Air at 6 bar enters a motor through this stem. It links a bought hose fitting to a socket inside. Heights in mm from the top of the cap into which it screws.

- Cap: M12x1 through thread, from 0 down to -9.5.
- Socket: 8 bore, from -9.5 to its floor at -17.5, sealed with a 5.5x1.5 O-ring. The stem must not press on the floor.
- Fitting: R1/8 taper thread, from above.
- Exhaust holes around the stem leave a free circle of 19 diameter on the cap, which the stem must not exceed.
- A 4 mm duct leads on from the socket's floor; the stem must not throttle it.
- It is tightened with an ordinary open spanner. 400 are needed each year.

One turned piece of stainless 303 can carry both threads and the nozzle on one axis, with no joint inside to leak.

The head is 16.5 mm in diameter, inside the free circle, and 14 high. It holds 9 mm of Rp1/8 thread. Two flats, 13 across, still leave 1.6 mm beside that thread.

Below the shoulder come a relief and M12x1 down to -8. The nozzle is 7.9 mm in diameter and ends at -16, so it stays 1.5 mm off the socket's floor and the shoulder alone takes the tightening. Its O-ring groove has a 5.6 mm root, which leaves 0.8 mm of wall around the 4 mm duct, plenty for 6 bar.

The part in CadQuery (millimetres):

```python
"""Inlet stem."""

from math import radians, tan
import cadquery as cq

M12_D = 12
PIPE_D = 9.728  # ISO 7 Rp1/8
DRILL_POINT = 0.5 / tan(radians(59))  # length of a drill's point, in diameters
EDGE, LEAD_IN, THREAD_START = 0.3, 0.5, 0.7
RELIEF_W, RELIEF_UNDER = 2, 1.6  # thread relief: its width, and its diameter under the thread's
THICK_DEPTH = 1.2
THICK_W = 2
SUPPLY_D = 4
FEED_D = 8
STEM_D, STEM_L, STEM_FLATS, STEM_FLAT_L = 16.5, 14, 13, 9.5
STEM_THREAD_L, NOZZLE_END = 8, -16
INLET_PORT_D, INLET_PORT_DEPTH, INLET_THREAD_DEPTH = 8.6, 11.5, 9  # ISO 7 Rp1/8: core 8.566, and 7.4 of full thread at least


def groove(mouth_d, root_d, z0, width):
    """The ring that a turned groove takes away."""
    return (
        cq.Workplane("XY", origin=(0, 0, z0))
        .circle(mouth_d / 2)
        .circle(root_d / 2)
        .extrude(width)
    )


nozzle = (
    cq.Workplane("XY", origin=(0, 0, NOZZLE_END))
    .circle((FEED_D - 0.1) / 2)
    .extrude(-STEM_THREAD_L - NOZZLE_END)
    .faces("<Z").edges().chamfer(LEAD_IN)
)
thread = (
    cq.Workplane("XY", origin=(0, 0, -STEM_THREAD_L))
    .circle(M12_D / 2)
    .extrude(STEM_THREAD_L)
    .faces("<Z").edges().chamfer(THREAD_START)
)
head = (
    cq.Workplane("XY")
    .circle(STEM_D / 2)
    .extrude(STEM_L)
    .faces("<Z").edges().chamfer(EDGE)
    .faces(">Z").edges().chamfer(THREAD_START)
)

# what two spanner flats take away
beyond_flats = (
    cq.Workplane("XY", origin=(0, 0, STEM_L))
    .rarray(1, STEM_FLATS + STEM_D, 1, 2)
    .rect(2 * STEM_D, STEM_D)
    .extrude(-STEM_FLAT_L)
)

# the room that the inlet port takes, with its thread and the drill's point
inlet_port = (
    cq.Workplane("XZ")
    .polyline([
        (0, STEM_L),
        (PIPE_D / 2, STEM_L),
        (PIPE_D / 2, STEM_L - INLET_THREAD_DEPTH),
        (INLET_PORT_D / 2, STEM_L - INLET_THREAD_DEPTH),
        (INLET_PORT_D / 2, STEM_L - INLET_PORT_DEPTH),
        (0, STEM_L - INLET_PORT_DEPTH - DRILL_POINT * INLET_PORT_D),
    ])
    .close()
    .revolve(360, (0, 0, 0), (0, 1, 0))
)
inlet_duct = (
    cq.Workplane("XY", origin=(0, 0, NOZZLE_END))
    .circle(SUPPLY_D / 2)
    .extrude(STEM_L - NOZZLE_END)
)

result = (
    head.union(thread)
    .union(nozzle)
    .cut(groove(M12_D, M12_D - RELIEF_UNDER, -RELIEF_W, RELIEF_W))
    .cut(groove(FEED_D, FEED_D - 2 * THICK_DEPTH, NOZZLE_END + 1.5, THICK_W))
    .cut(beyond_flats)
    .cut(inlet_port)
    .cut(inlet_duct)
)
```
